- Backbone of a placement head on a 3 g gantry, indoors. Coordinates in mm: x from centre, y up (raised nozzle tip at −2.5), z from the host's face.
- Host: M4 screws (±11, 55.5), (±8.5, 199); 3 mm dowels (11, 62), (8.5, 190); M5 vacuum port (15, 126).
- Alignment sensor, seat z 6: M4 (±30, 1 and 30); levelling M4 (±30, −7 and 38).
- Guide rail 9 × 115 from y 9.5, seat z 6; M3 every 20 from y 17. Its block passes at z 8.
- Rubber stops 7 × 8.5 at (−9, 10.25) and (−9, 120.25), z 3 to 13, pushed outward with up to 215 N.
- Drive bracket, seat z 14, y 152 to 171: M3 from behind (±15, 156 and 167), dowels (±15, 161.5).
- Home sensor, seat z 14: M3 (−15, 134).
- Servo cage on y 213: 21 mm pilot at z 31, M3 (±12, z 25 and 37).
- Drive screw ends at y 192, z 62; its 10 mm lock nut goes on from above. Cover over that opening: M3 (±12.5, z 70).
- Lead clip on the outside of the left cheek, x −19: M3 (y 188, z 17.5).
- 800 a year.

Most of this part is air between thin walls. Milled from a 226 × 76 × 76 mm block it would start at 3.5 kg, so at 800 a year I gravity die cast it in A356 and mill only the faces that locate something.

The body is a tray with a 5 mm floor. Two pads 6 mm thick reach out at the lower end for the alignment sensor. At the upper end two cheeks carry the flange for the servo cage. They are 3.2 mm thick at the top and thicken downward with 1° of draft. Side cores open a 22 × 40 mm window in each.

A shoulder 1.5 mm high along one side of the rail seat aligns the rail and stays 0.5 mm under its block. The lower M4 heads sit on spot faces at z 3.5 for the same reason. Each rubber stop has a shallow pocket and a cast abutment behind it, so the 215 N doesn't rest on glue. A 25 mm hole in the flange admits the lock nut.

CAD program (build123d, mm):

```python
"""Frame."""

from functools import cache
from math import radians, tan
from build123d import *

WIDTH = 38
HALF = WIDTH / 2
SPINDLE_Z = 31
STROKE = 50
OVERTRAVEL = 1.5  # from each end of the stroke to its stop
DOWEL_PRESS = 0.02
LEAD_IN = 0.3
CLEAR_M3 = 3.4
CLEAR_M4 = 4.5
DOWEL_D = 3
STOCK = 1
DRAFT = 1
POCKET_DRAFT = 2
CAST_FILLET = 1.5
FRAME_L = 213
WALL = 3.5
FLOOR_Z = 5
RIM_Z = 13.5
PAD_Z = 14
PAD_Y = 118
PAD_X = 11
CHEEK_Y = 171.5
CHEEK_Z = 70
FLANGE_T, FLANGE_Z, FLANGE_R = 4.5, 76, 6
WINDOW_Y, WINDOW_Z, WINDOW_L, WINDOW_H = 188, 41, 22, 40
ACCESS_D, ACCESS_Z = 25, 57
CAGE_PILOT_D = 21
WING_X, WING_SPAN, WING_Y, WING_L, WING_T = 22.5, 76, 15.5, 56, 6
NECK_T = 4.5
WING_HOLES = [(s * 30, WING_Y + t * 14.5) for s in (-1, 1) for t in (-1, 1)]
LEVEL_HOLES = [(x, WING_Y + t * 22.5) for x in sorted({x for x, _ in WING_HOLES}) for t in (-1, 1)]
MOUNT_HOLES = [(-11, 55.5), (11, 55.5), (-8.5, 199), (8.5, 199)]
HOST_DOWELS = [(11, 62), (8.5, 190)]
SPOT_D, SPOT_Z = 8, 3.5  # the guide block passes over the heads of the M4 mounting screws
FOOT_X = 15
FOOT_SCREWS = [(s * FOOT_X, y) for s in (-1, 1) for y in (156, 167)]
FOOT_DOWELS = [(s * FOOT_X, 161.5) for s in (-1, 1)]
FOOT_BORE_D, FOOT_BORE_DEPTH = 6, 3.5
INLET = (FOOT_X, 126)
CLIP_Y, CLIP_SCREW_Z = WINDOW_Y, 17.5  # the lead clip on the left cheek's sill
SEAT_Z = 6
RAIL_W = 9
RAIL_L = 115
RAIL_Y = 9.5
RAIL_PITCH = 20
RAIL_HOLES = [RAIL_Y + 7.5 + k * RAIL_PITCH for k in range(6)]
SHOULDER_W, SHOULDER_H = 2.5, 1.5
SLIDE_Y = 64
SLIDE_L = 50.5
SLIDE_END = SLIDE_Y + SLIDE_L
SKIN = 0.5  # the cast pads end so far short of the drive bracket's upper face
LUG_INSET = 2
STOP_W = 7
STOP_L = 8.5
STOP_R = 2
STOP_X = -9
STOP_Z = 3
STOP_YS = [SLIDE_Y + LUG_INSET - STROKE - OVERTRAVEL - STOP_L / 2, SLIDE_END + OVERTRAVEL + STOP_L / 2]
ABUTMENT_X, ABUTMENT_L, ABUTMENT_STOCK = -6, 5.5, 1.3  # cast behind each stop
BRACKET_Y = 171
CAGE_HOLES = [(s * 12, t * 6) for s in (-1, 1) for t in (-1, 1)]
COVER_HOLES = [(s * 12.5, 70) for s in (-1, 1)]
SENSOR_X = -15
SENSOR_Y = 120
SENSOR_HOLE = 14
LOW = (Align.CENTER, Align.CENTER, Align.MIN)
HIGH = (Align.CENTER, Align.CENTER, Align.MAX)
LEFT = (-1, 0, 0)


def slope(angle):
    return tan(radians(angle))


def span(x0, x1, y0, y1, radius=0):
    """A rectangle between its edges, as a sketch."""
    with BuildSketch() as sketch:
        with Locations(((x0 + x1) / 2, (y0 + y1) / 2)):
            RectangleRounded(x1 - x0, y1 - y0, radius) if radius else Rectangle(x1 - x0, y1 - y0)
    return sketch.sketch


def outline(corners):
    """A closed outline through (x, y) or (x, y, radius), as a face."""
    with BuildSketch() as sketch:
        Polygon(*[c[:2] for c in corners], align=None)
        for x, y, radius in (c for c in corners if len(c) > 2):
            fillet(sketch.vertices().sort_by_distance((x, y, 0))[0], radius)
    face = sketch.face()
    return face if face.normal_at().Z > 0 else -face


def turned(profile):
    """A body of revolution about z through (diameter, z)."""
    with BuildPart() as part:
        revolve(Plane.XZ * outline([(d / 2, *rest) for d, *rest in profile]), Axis.Z)
    return part.part


def bore(d, depth, lead=LEAD_IN):
    """A flat-bottomed seat down from z = 0, with its lead-in."""
    return turned([(0, 0), (d + 2 * lead, 0), (d, -lead), (d, -depth), (0, -depth)])


def facing(point, way):
    """A place whose z points that way."""
    return Location(Plane(point, x_dir=(0, 1, 0) if abs(way[0]) > 0.9 else Vector(1, 0, 0) - Vector(way) * way[0], z_dir=way))


def cast_pocket(half, y0, y1, top, draft, radius=3):
    with BuildPart() as pocket:
        extrude(Plane.XY.offset(top) * span(-half, half, y0, y1, radius), FLOOR_Z - top, taper=draft)
        fillet(pocket.faces().sort_by(Axis.Z)[0].edges(), CAST_FILLET)
    return pocket.part


def cheek_window(side):
    """What a side core takes out of a cheek."""
    plane = Plane((side * HALF, WINDOW_Y, WINDOW_Z), x_dir=(0, 1, 0), z_dir=(-side, 0, 0))
    with BuildPart() as window:
        extrude(plane * span(-WINDOW_L / 2, WINDOW_L / 2, -WINDOW_H / 2, WINDOW_H / 2, 4), WALL + 2, taper=POCKET_DRAFT)
    return window.part


@cache
def frame_casting():
    back, spread = Plane.XY.offset(-STOCK), (RIM_Z + STOCK) * slope(DRAFT)
    end = FRAME_L + STOCK + (FLANGE_Z - RIM_Z) * slope(DRAFT)
    inner, far = HALF - WALL + 0.3, FRAME_L - FLANGE_T - 0.2
    with BuildPart() as tower:
        extrude(Plane.YZ * outline([(CHEEK_Y, RIM_Z), (end, RIM_Z), (FRAME_L + STOCK, FLANGE_Z), (FRAME_L - FLANGE_T, FLANGE_Z),
                                    (FRAME_L - FLANGE_T - (FLANGE_Z - CHEEK_Z) * slope(DRAFT), CHEEK_Z),
                                    (CHEEK_Y + (CHEEK_Z - RIM_Z) * slope(DRAFT), CHEEK_Z, 2)]), HALF, both=True)
        extrude(Plane.XZ * outline([(-HALF, 0), (HALF, 0), (HALF, FLANGE_Z, FLANGE_R), (-HALF, FLANGE_Z, FLANGE_R)]), -2 * FRAME_L, mode=Mode.INTERSECT)
    with BuildPart() as casting:
        extrude(back * span(-HALF - spread, HALF + spread, -spread, end + spread), RIM_Z + STOCK, taper=DRAFT)
        add(tower.part)
        extrude(Plane.XY.offset(RIM_Z) * span(-HALF, HALF, PAD_Y, BRACKET_Y - SKIN), PAD_Z + STOCK - RIM_Z, taper=DRAFT)
        extrude(back * span(-WING_X - 1, WING_X + 1, 0.5, WING_Y + WING_L / 2 - 2), NECK_T + STOCK, taper=POCKET_DRAFT)
        for x0, x1 in ((-WING_SPAN / 2, -WING_X), (WING_X, WING_SPAN / 2)):
            extrude(back * span(x0, x1, WING_Y - WING_L / 2, WING_Y + WING_L / 2, 1.5), WING_T + 2 * STOCK, taper=DRAFT)
        fillet([e for e in casting.edges() if abs(e.center().Z - NECK_T) < 0.01 and e.length > WING_L / 2], CAST_FILLET)
        add(cast_pocket(inner, WALL, PAD_Y - 0.5, RIM_Z, POCKET_DRAFT), mode=Mode.SUBTRACT)
        add(cast_pocket(PAD_X, PAD_Y - 10, CHEEK_Y + 10, PAD_Z + STOCK, POCKET_DRAFT), mode=Mode.SUBTRACT)
        add(cast_pocket(inner, CHEEK_Y - 0.8, far, CHEEK_Z + 1, DRAFT), mode=Mode.SUBTRACT)
        extrude(Plane.XY.offset(CHEEK_Z + 1) * span(-inner, inner, CHEEK_Y - 1.8, CHEEK_Y + 10), RIM_Z - CHEEK_Z - 1, taper=DRAFT, mode=Mode.SUBTRACT)
        extrude(Plane.XY.offset(FLOOR_Z) * span(-RAIL_W / 2, RAIL_W / 2 + SHOULDER_W, RAIL_Y - 1, RAIL_Y + RAIL_L + 1, 1),
                SEAT_Z + SHOULDER_H - FLOOR_Z, taper=POCKET_DRAFT)
        fillet(casting.faces().filter_by(Plane.XY).filter_by_position(Axis.Z, FLOOR_Z - 0.1, FLOOR_Z + 0.1).sort_by(SortBy.AREA)[-1].inner_wires()[0].edges(), CAST_FILLET)
        for y, way in zip(STOP_YS, (-1, 1)):
            face = y + way * STOP_L / 2
            extrude(Plane.XY.offset(FLOOR_Z) * span(1 - HALF, ABUTMENT_X, *sorted((face - way * ABUTMENT_STOCK, face + way * ABUTMENT_L)), CAST_FILLET),
                    RIM_Z - FLOOR_Z, taper=POCKET_DRAFT)
        root = STOP_YS[0] - STOP_L / 2 + ABUTMENT_STOCK
        extrude(Plane.YZ.offset(ABUTMENT_X - CAST_FILLET) * outline([(root - 1, FLOOR_Z - 1), (root + 2, FLOOR_Z - 1), (root + 2, FLOOR_Z), (root, FLOOR_Z, CAST_FILLET),
                                                                     (root - 0.1, FLOOR_Z + 2), (root - 1, FLOOR_Z + 2)]), HALF + ABUTMENT_X - 2.5, dir=(-1, 0, 0))
        add([cheek_window(side) for side in (-1, 1)], mode=Mode.SUBTRACT)
    return casting.part


with BuildPart() as frame:
    add(frame_casting())
    split(bisect_by=Plane.XY)
    split(bisect_by=Plane.XZ.offset(-FRAME_L))
    extrude(Plane.XY.offset(PAD_Z) * span(-HALF, HALF, PAD_Y - 1, BRACKET_Y), STOCK, mode=Mode.SUBTRACT)
    for x0, x1 in ((-WING_SPAN, 1 - WING_X), (WING_X - 1, WING_SPAN)):
        extrude(Plane.XY.offset(WING_T) * span(x0, x1, -WING_L, WING_L), STOCK, mode=Mode.SUBTRACT)
    extrude(Plane.XY.offset(SEAT_Z) * span(-RAIL_W / 2 - 1, RAIL_W / 2, RAIL_Y - 2, RAIL_Y + RAIL_L + 2), SHOULDER_H, mode=Mode.SUBTRACT)
    for y in STOP_YS:
        extrude(Pos(STOP_X, y, STOP_Z) * span(-STOP_W / 2, STOP_W / 2, -STOP_L / 2, STOP_L / 2, STOP_R), RIM_Z, mode=Mode.SUBTRACT)
    for d, spots in ((4, WING_HOLES + LEVEL_HOLES), (CLEAR_M4, MOUNT_HOLES), (DOWEL_D, HOST_DOWELS), (DOWEL_D - DOWEL_PRESS, FOOT_DOWELS),
                     (3, [(0, y) for y in RAIL_HOLES] + [(SENSOR_X, SENSOR_Y + SENSOR_HOLE)]), (CLEAR_M3, FOOT_SCREWS), (5, [INLET])):
        with Locations(*spots):
            Cylinder(d / 2, PAD_Z, align=LOW, mode=Mode.SUBTRACT)
    with Locations(*[(x, y, SPOT_Z) for x, y in MOUNT_HOLES]):
        Cylinder(SPOT_D / 2, PAD_Z, align=LOW, mode=Mode.SUBTRACT)
    with Locations(*FOOT_SCREWS):
        Cylinder(FOOT_BORE_D / 2, FOOT_BORE_DEPTH, align=LOW, mode=Mode.SUBTRACT)
    for d, spots in ((ACCESS_D, [(0, ACCESS_Z)]), (3, COVER_HOLES + [(x, SPINDLE_Z + z) for x, z in CAGE_HOLES])):
        with Locations(*[facing((x, FRAME_L, z), (0, 1, 0)) for x, z in spots]):
            Cylinder(d / 2, FLANGE_T + 3, align=HIGH, mode=Mode.SUBTRACT)
    add(facing((0, FRAME_L, SPINDLE_Z), (0, 1, 0)) * bore(CAGE_PILOT_D, FLANGE_T + 3), mode=Mode.SUBTRACT)
    with Locations(facing((-HALF, CLIP_Y, CLIP_SCREW_Z), LEFT)):
        Cylinder(1.5, WALL + 2, align=HIGH, mode=Mode.SUBTRACT)

result = frame.part
```
